Seven motor leads of a feed stage end at one 37-pole D-sub connector. We need its housing, fixed to the side of the stage's base. Five a year.

Datum: the base's side face at bench level, y outward. The base has a groove there, 5.5 high and 4.5 deep, centred at z = 13.3, with M3 threads in its floor at x = ±54. A carriage passes overhead at z = 22, out to y = 19. The connector faces outward: cut-out 59.1 × 11.4, screws 63.5 apart, each with an M3 nut behind that no spanner can reach.

Six leads, 3.5 thick, arrive as a flat band 21 wide along x, centred at y = 50. They must be clamped at x = -94, by a clamp 12 × 36 with two tapping screws 29 apart. With the seventh lead they then form a 10.5 mm bundle. A tug on it must not reach the solder joints.

Housing, nut holders and cable anchor can be one piece if it is sintered in PA12. It is open toward the stage's base, which lets the powder out and gives access to the solder cups.

The case is 96 × 26 × 17 with 2 mm walls, so the carriage clears it by 5. Two ears carry tongues, 5.2 high and 4 deep, that sit in the groove and keep it from turning on its screws.

Behind the connector, two forks hold the M3 nuts by their flats. The screw holes run into the cut-out as slots, because a web between them would be too thin to print well.

A 2 mm outrigger lies on the bench and carries the band's seat at x = -94. The bundle enters through an 11 mm hole in the end wall. A cable tie inside is too big to follow it out, and so takes the tug.

The model, in FreeCAD:

```python
"""Connector case. Open toward the profile, which lies at y = 0; its origin is level with the bench."""

import math

import FreeCAD as App
import Part
from FreeCAD import Vector

CLEAR = {2.5: 2.9, 3: 3.4, 4: 4.5, 5: 5.5}
TAPPING_PILOT = 2.3
NUT_FLATS, NUT_H = 5.5, 2.4  # ISO 4032 M3
LEAD_IN = 0.4
PROFILE_W = 40
SIDE_SLOT_Z, SIDE_SLOT_W, SIDE_SLOT_DEEP = 13.3, 5.5, 4.5  # plain grooves, without a T-slot's undercut
SLIDE_PITCH = 32.5
SHEET = 3
ADAPTER_PLAY = 0.3
WIRES = {1: (0, 1), 2: (SLIDE_PITCH, 1), 3: (SLIDE_PITCH, -1), 4: (0, -1), 5: (-SLIDE_PITCH, -1), 6: (-SLIDE_PITCH, 1)}
LEAD_D = 3.5
BAND_Y, BAND_W = 70, len(WIRES) * LEAD_D
CLAMP_L = 36
CLAMP_W = 12
CLAMP_HOLES = 29
CLAMP_SEAT_H = 6
OUTRIGGER_X = -94  # the fixed clamp, on the connector's case
CASE_L = 96
CASE_W = 26
CASE_H = 17
CASE_WALL = 2
CASE_EAR = 12
CASE_BOSS_W = 10
CASE_NUT_PLAY = 0.2
BUNDLE_HOLE, BUNDLE_ENTRY = 11, Vector(-CASE_L / 2, CASE_W / 2, CASE_H / 2)
DSUB_HOLES = 63.5
DSUB_CUT_OUT = (59.1, 11.4)  # its standard panel cut-out
Y = Vector(0, 1, 0)
Z = Vector(0, 0, 1)
NX = Vector(-1, 0, 0)


def row(count, pitch, middle=0):
    return [middle + (k - (count - 1) / 2) * pitch for k in range(count)]


def bore(point, way, d, depth, lead_in=0):
    """The tool for a hole from a point on a face whose outward normal is way."""
    tool = Part.makeCylinder(d / 2, depth, point, -way)
    if lead_in:
        tool = tool.fuse(Part.makeCone(d / 2 + lead_in, d / 2, lead_in, point, -way))
    return tool


CASE_SCREW_X = row(2, CASE_L + CASE_EAR)


def band_seat(shape, x, y, z):
    """Adds a seat for a cable clamp, in which the band of leads lies along x at height z"""
    gap = BAND_W + 0.5
    seat = Part.makeBox(CLAMP_W, CLAMP_L, CLAMP_SEAT_H, Vector(x - CLAMP_W / 2, y - CLAMP_L / 2, z))
    seat = seat.cut(Part.makeBox(CLAMP_W, gap, CLAMP_SEAT_H, Vector(x - CLAMP_W / 2, y - gap / 2, z)))
    holes = [bore(Vector(x, y + dy, z + CLAMP_SEAT_H), Z, TAPPING_PILOT, CLAMP_SEAT_H + CASE_WALL)
             for dy in row(2, CLAMP_HOLES)]
    return shape.fuse(seat).removeSplitter().cut(holes)


inside, band = (CASE_L - 2 * CASE_WALL, CASE_W - CASE_WALL, CASE_H - 2 * CASE_WALL), BAND_Y - PROFILE_W / 2

case = Part.makeBox(CASE_L, CASE_W, CASE_H, Vector(-CASE_L / 2, 0, 0))
corners = [e for e in case.Edges
           if abs(e.CenterOfMass.y - CASE_W) < 0.01 and abs(e.CenterOfMass.z - CASE_H / 2) < 0.01]
case = case.makeFillet(CASE_WALL, corners)
case = case.fuse(Part.makeBox(CASE_L + 2 * CASE_EAR, SHEET, CASE_H, Vector(-CASE_L / 2 - CASE_EAR, 0, 0)))
case = case.removeSplitter()
case = case.cut(Part.makeBox(*inside, Vector(-inside[0] / 2, 0, CASE_WALL)))

# forks that keep the nuts from turning, open toward the connector
forks = [Part.makeBox(CASE_BOSS_W, NUT_H, inside[2], Vector(x - CASE_BOSS_W / 2, inside[1] - NUT_H, CASE_WALL))
         for x in row(2, DSUB_HOLES + CASE_BOSS_W - NUT_FLATS / 2)]
nuts = []
nut_r = (NUT_FLATS + CASE_NUT_PLAY) / 2 / math.cos(math.radians(30))
for x in row(2, DSUB_HOLES):
    angles = [math.radians(30 + 60 * k) for k in range(6)]
    points = [Vector(x + nut_r * math.cos(a), inside[1], CASE_H / 2 + nut_r * math.sin(a)) for a in angles]
    nuts.append(Part.Face(Part.makePolygon(points + points[:1])).extrude(Y * -NUT_H))
case = case.fuse([fork.cut(nuts) for fork in forks]).removeSplitter()

# the screws' holes are slots from the cut-out, which leaves no thin web
cut_out = Part.makeBox(DSUB_CUT_OUT[0], CASE_WALL, DSUB_CUT_OUT[1],
                       Vector(-DSUB_CUT_OUT[0] / 2, CASE_W - CASE_WALL, (CASE_H - DSUB_CUT_OUT[1]) / 2))
end, r, mid = DSUB_HOLES / 2, CLEAR[3] / 2, CASE_H / 2
a, b = Vector(-end, CASE_W, mid - r), Vector(end, CASE_W, mid - r)
c, d = Vector(end, CASE_W, mid + r), Vector(-end, CASE_W, mid + r)
slot = Part.Wire([
    Part.LineSegment(a, b).toShape(),
    Part.Arc(b, Vector(end + r, CASE_W, mid), c).toShape(),
    Part.LineSegment(c, d).toShape(),
    Part.Arc(d, Vector(-end - r, CASE_W, mid), a).toShape(),
])
case = case.cut(cut_out.fuse(Part.Face(slot).extrude(Y * -CASE_WALL)).removeSplitter())

# tongues that set it in the profile's groove
tongue_l, tongue_h = SIDE_SLOT_DEEP - 0.5, SIDE_SLOT_W - ADAPTER_PLAY
case = case.fuse([Part.makeBox(CASE_EAR, tongue_l, tongue_h,
                               Vector(x - CASE_EAR / 2, -tongue_l, SIDE_SLOT_Z - tongue_h / 2))
                  for x in CASE_SCREW_X]).removeSplitter()
case = case.cut([bore(Vector(x, SHEET, SIDE_SLOT_Z), Y, CLEAR[3], SHEET + SIDE_SLOT_DEEP) for x in CASE_SCREW_X])

# the outrigger of the fixed cable clamp lies on the bench
outline = [
    Vector(-CASE_L / 2 - CASE_EAR, 0, 0),
    Vector(CASE_WALL - CASE_L / 2, 0, 0),
    Vector(CASE_WALL - CASE_L / 2, CASE_W, 0),
    Vector(OUTRIGGER_X + CLAMP_W / 2, band + CLAMP_L / 2, 0),
    Vector(OUTRIGGER_X - CLAMP_W / 2, band + CLAMP_L / 2, 0),
    Vector(OUTRIGGER_X - CLAMP_W / 2, band - CLAMP_L / 2, 0),
]
outrigger = Part.Face(Part.makePolygon(outline + outline[:1])).extrude(Z * CASE_WALL)
case = case.fuse(outrigger).removeSplitter()
case = band_seat(case, OUTRIGGER_X, band, CASE_WALL)
case = case.cut(bore(BUNDLE_ENTRY, NX, BUNDLE_HOLE, CASE_WALL, LEAD_IN))

result = case.removeSplitter()
Part.show(result)
```
